Two of these buffers stop the rocker that shakes a pool cleaner along, so the need is 40,000 a year. The rocker's rounded edge, about 67 mm wide, should be stopped 40.3 mm from the chamber's centre and 34 mm above the floor, some 8 times a second at about 30 mJ. The buffer enters from below, at height 14, into a slot closed at height 46. The slot is 73.4 mm wide up to 48.2 mm from centre, 62 mm wide to 50, then 70 mm wide to its back at 53.8, and narrows upward by 0.6° a face. Two eyes in the back, 7 mm wide and 3.4 high, have sills at height 16.5, 18 mm to each side. A 5 mm wide air slit behind it runs up to height 47 and must stay open at the top. The owner changes it by hand, under chlorinated water's wear.

The blow calls for a springy material, and TPU moulds into a shape that also holds itself. The section follows the slot: wings across the chamber, a neck, and a flange behind the slot's lips, with 0.2 mm of play and the slot's own draft, so it slides freely until nearly home.

Two barbs, 0.8 mm proud, spring into the eyes. A 16 mm wide lip hangs 6 mm below, to pull it out by.

The pad is about 13.7 mm deep from face to back, so four pockets from above hollow it, with a smaller one in each wing. They keep the walls even and let the face give. A 4 mm wide channel across the top, 2 mm deep, lets air from the slit pass over it.

The model, in FreeCAD:

```python
"""Impact bumper. Hollow polyurethane buffer as wide as the chamber. Its flange slides up the T-slot, with the slot's draft, until two barbs spring into their eyes."""

import FreeCAD as App
import Part
from FreeCAD import Vector
from math import cos, radians, sin, tan

WALL = 2.5
DRAFT, CORE_DRAFT = 1.0, 0.6
PLAY = 0.2  # running clearance between mouldings
CHAMBER_LOW = 14
CHAMBER_Y = 56.2
POCKET_Y, POCKET_TOP = (50, 53.8), 46  # the slot that takes a bumper's flange
WINDOW_X, POCKET_X = 31, 35
WING_X, WING_Y = 36.7, 48.2  # the room for its wings, in front of the slot's lips
EYE_X = 18
EYE_W = 7
SILL_Z = 16.5
VENT_W, VENT_H = 4, 3  # the air's way from the slit over the bumper; 1 of its height lies above the slot's top, the rest is cut here
AXLE_Z = 75
SHELL_DROP, SHELL_LEG = 38, 8  # the rocker is a half-round shell: from its axle down to the shell's centre, and the straight legs under that
BEAD_D, BEAD_Y = 4.4, 32
SWING = 8
BUMPER_Y = BEAD_Y * cos(radians(SWING)) + (SHELL_DROP + SHELL_LEG) * sin(radians(SWING)) + BEAD_D / 2
STRIKE_Z = AXLE_Z + BEAD_Y * sin(radians(SWING)) - (SHELL_DROP + SHELL_LEG) * cos(radians(SWING))
BUMPER_LOW, BUMPER_BARB = SILL_Z + PLAY, 0.8
GRIP_W, GRIP_T, GRIP_H = 16, 2.4, 6  # the lip by which a bumper is pulled out


def slope(run, angle=DRAFT):
    return run * tan(radians(angle))


def outline(*points):
    """A closed outline."""
    return Part.makePolygon([*points, points[0]])


def bumper_section(front, back, inset, z):
    """The outline of a bumper, or of its slot: wings, neck and flange."""
    half = [(WING_X - inset, front), (WING_X - inset, WING_Y - inset), (WINDOW_X - inset, WING_Y - inset), (WINDOW_X - inset, POCKET_Y[0] + inset), (POCKET_X - inset, POCKET_Y[0] + inset), (POCKET_X - inset, back)]
    return outline(*[Vector(-x, y, z) for x, y in half[::-1]], *[Vector(x, y, z) for x, y in half])


def rounded_rectangle(x, y, width, depth, radius, z):
    """A wire around (x, y), with rounded corners."""
    w, d = width / 2, depth / 2
    a, b = w - radius, d - radius

    def corner(cx, cy, start):
        return Part.makeCircle(radius, Vector(x + cx, y + cy, z), Vector(0, 0, 1), start, start + 90)

    def side(x1, y1, x2, y2):
        return Part.makeLine(Vector(x + x1, y + y1, z), Vector(x + x2, y + y2, z))

    return Part.Wire([
        corner(a, b, 0), side(a, d, -a, d),
        corner(-a, b, 90), side(-w, b, -w, -b),
        corner(-a, -b, 180), side(-a, -d, a, -d),
        corner(a, -b, 270), side(w, -b, w, b),
    ])


def drafted_block(x, y, width, depth, radius, top, height):
    """A rounded block that hangs down from top and narrows with the draft."""
    d = slope(height)
    return Part.makeLoft([
        rounded_rectangle(x, y, width, depth, radius, top),
        rounded_rectangle(x, y, width - 2 * d, depth - 2 * d, radius - d, top - height),
    ], True, True)


face, back = BUMPER_Y - slope(STRIKE_Z - CHAMBER_LOW, CORE_DRAFT), POCKET_Y[1]

sections = []
for z, lead_in in ((BUMPER_LOW, 0), (POCKET_TOP - 2, 0), (POCKET_TOP, 0.6)):
    d = slope(z - CHAMBER_LOW, CORE_DRAFT) + lead_in
    sections.append(bumper_section(face + d, back - d, PLAY + d, z))
bumper = Part.makeLoft(sections, True, True)

added = []
barb_w = EYE_W - 1.2
for s in (1, -1):
    x = s * EYE_X - barb_w / 2
    barb = outline(
        Vector(x, back - 1, BUMPER_LOW),
        Vector(x, back + BUMPER_BARB, BUMPER_LOW),
        Vector(x, back + BUMPER_BARB, BUMPER_LOW + 0.6),
        Vector(x, back - 1, BUMPER_LOW + 5.5),
    )
    added.append(Part.Face(barb).extrude(Vector(barb_w, 0, 0)))
added.append(drafted_block(0, face + 4, GRIP_W, GRIP_T, 1, BUMPER_LOW, GRIP_H))
bumper = bumper.multiFuse(added).removeSplitter()

core_h = POCKET_TOP - BUMPER_LOW - WALL
for i in range(4):
    core = drafted_block((i - 1.5) * 14.4, (face + back) / 2 + 0.3, 11.8, back - face - 6, 1.2, POCKET_TOP, core_h)
    bumper = bumper.cut(core)
for s in (1, -1):
    core = drafted_block(s * (WINDOW_X + 1), (face + WING_Y) / 2, 4, 3.4, 1, POCKET_TOP, core_h)
    bumper = bumper.cut(core)

vent_h = VENT_H - 1
vent_low = VENT_W / 2 - slope(vent_h)
vent = outline(
    Vector(-VENT_W / 2, 0, POCKET_TOP),
    Vector(-vent_low, 0, POCKET_TOP - vent_h),
    Vector(vent_low, 0, POCKET_TOP - vent_h),
    Vector(VENT_W / 2, 0, POCKET_TOP),
)
bumper = bumper.cut(Part.Face(vent).extrude(Vector(0, CHAMBER_Y, 0)))

result = bumper.removeSplitter()
Part.show(result)
```
